- Side wall of the locked goods compartment in a delivery robot. Two a robot, 400 a year. Indoors.
- Datum: the floor plate's top, and the rear face of the compartment's front wall, which the side wall meets.
- Floor plate below and ceiling plate above, 367 mm apart, both 5 mm thick. Each has two slots for this wall, 30.5 x 4.5 mm, with centres 81.6 and 244.6 mm behind the datum.
- A frame post begins 327 mm behind the datum; the wall ends before it.
- A 10 kg parcel leans on the wall with up to 20 N in turns and on ramps. Cables run outside, so it may bow outward by 10 mm at most.
- Hirers see and touch the inner face.

The two plates already hold the wall in height, so it needs no screws. I cut it from 4 mm ABS sheet by water jet, with a 30 mm tab for each slot; a laser would melt the edges and give off hydrogen cyanide. One flat cut makes the whole part, and the colour goes right through when it is scratched.

The body is 366.5 mm high, which leaves 0.5 mm to close the ceiling plate. The tabs stand out 4 mm at each end, so they stay inside the 5 mm plates. At 326 mm long, the wall stops just short of the post. Its front edge is glued to the front wall.

Taken as a strip held only at top and bottom, 20 N in the middle bows it by 20 x 367³ / (48 x 2,300 x 1,739) = 5 mm, half of what is allowed.

The model, in build123d:

```python
"""Tower locker side.

Drawn lying flat: x runs to the rear, y up, z through the thickness.
The origin is the middle of the body's lower edge: on the floor plate's top, 163.1 mm behind the front wall's rear face.
"""

from typing import NamedTuple
from build123d import *

WALL = 3  # shells, mouldings and sheet panels
PLATE = 5  # frame plates
BOND = 0.1  # bond line
PAN_Z, PAN_GAP, PILLAR_L, SPACER_L = 25, 10, 117, 50
DECK_T = 8  # it takes the castors' blow on a 10 mm sill at 1 m/s
BOTTOM_Z = PAN_Z + WALL + PAN_GAP
BOTTOM_TOP = BOTTOM_Z + PLATE
DECK_Z = BOTTOM_TOP + PILLAR_L
DECK_TOP = DECK_Z + DECK_T
FLOOR_Z = DECK_TOP + SPACER_L
FLOOR_TOP = FLOOR_Z + PLATE
POST, POST_X = 20, 132
LOCKER_T = 4
TAB_L = 30
TAB_PLAY = 0.5
HINGE_PITCH = 30
HINGE_Z = 275
HINGE_DROP = 75
PANEL_SCREW_END = 28  # from a post's ends
LATCH_X = -80
LATCH_IN = 26
EJECTOR_X = -45
EJECTOR_IN = 27
EJECTOR_HOLES = 12
DOOR_SWITCH_X = -20
DOOR_LIP_GAP = 0.3
TOWER_L = 420
SHOULDER_PLATE_Z = 590
TOWER_LOCKER_Y = -142
UP = (0, 0, 1)
RIGHT = (1, 0, 0)


def pair(x, *rest):
    return [(-x, *rest), (x, *rest)]


def seen_on(spot, points):
    """Where points of a placed part lie in the plan."""
    return [tuple((spot * Pos(*point)).position)[:2] for point in points]


def facing(point, normal):
    """A place on a wall: z points out of it, x is level."""
    across = Vector(UP).cross(Vector(normal))
    return Plane(point, x_dir=across if across.length > 0.001 else RIGHT, z_dir=normal).location


class Locker(NamedTuple):
    front: float  # middle of its front wall
    rear: float  # outer face of the robot's back
    ceiling: float
    screws: int  # of a panel, on each post

    @property
    def side_length(self):
        return self.rear - WALL - POST - self.front - 3

    @property
    def side_y(self):
        return self.front + LOCKER_T / 2 + BOND + self.side_length / 2

    @property
    def hinges(self):
        return HINGE_Z, self.ceiling - HINGE_DROP

    @property
    def hinge_screws(self):
        return [z + way * HINGE_PITCH / 2 for z in self.hinges for way in (-1, 1)]

    @property
    def panel_screws(self):
        low, high = FLOOR_TOP + PANEL_SCREW_END, self.ceiling - PANEL_SCREW_END
        return [low + k * (high - low) / (self.screws - 1) for k in range(self.screws)]

    def screw_spots(self, y, way):
        return [facing(p, way) for z in self.panel_screws for p in pair(POST_X, y, z)]

    @property
    def latch(self):
        return LATCH_X, self.rear - WALL - LATCH_IN

    @property
    def lip(self):
        return Location((0, self.rear - WALL - DOOR_LIP_GAP, self.ceiling), (180, 0, 0))

    @property
    def ejector(self):
        return Pos(EJECTOR_X, self.rear - WALL - EJECTOR_IN, self.ceiling - WALL)

    @property
    def door_switch(self):
        return self.ejector * Pos(DOOR_SWITCH_X - EJECTOR_X, 0)

    @property
    def ejector_screws(self):
        """With those of the door switch."""
        return [p for spot in (self.ejector, self.door_switch) for p in seen_on(spot, [(0, y) for y, in pair(EJECTOR_HOLES)])]


TOWER_LOCKER = Locker(TOWER_LOCKER_Y, TOWER_L / 2, SHOULDER_PLATE_Z, 5)
length = TOWER_LOCKER.side_length
locker = TOWER_LOCKER

height = locker.ceiling - FLOOR_TOP - TAB_PLAY
with BuildPart() as part:
    with BuildSketch():
        Rectangle(length, height, align=(Align.CENTER, Align.MIN))
        with Locations(*pair(length / 4, height / 2)):
            RectangleRounded(TAB_L, height + 2 * (PLATE - 1), 1.5)
    extrude(amount=LOCKER_T)

result = part.part
```
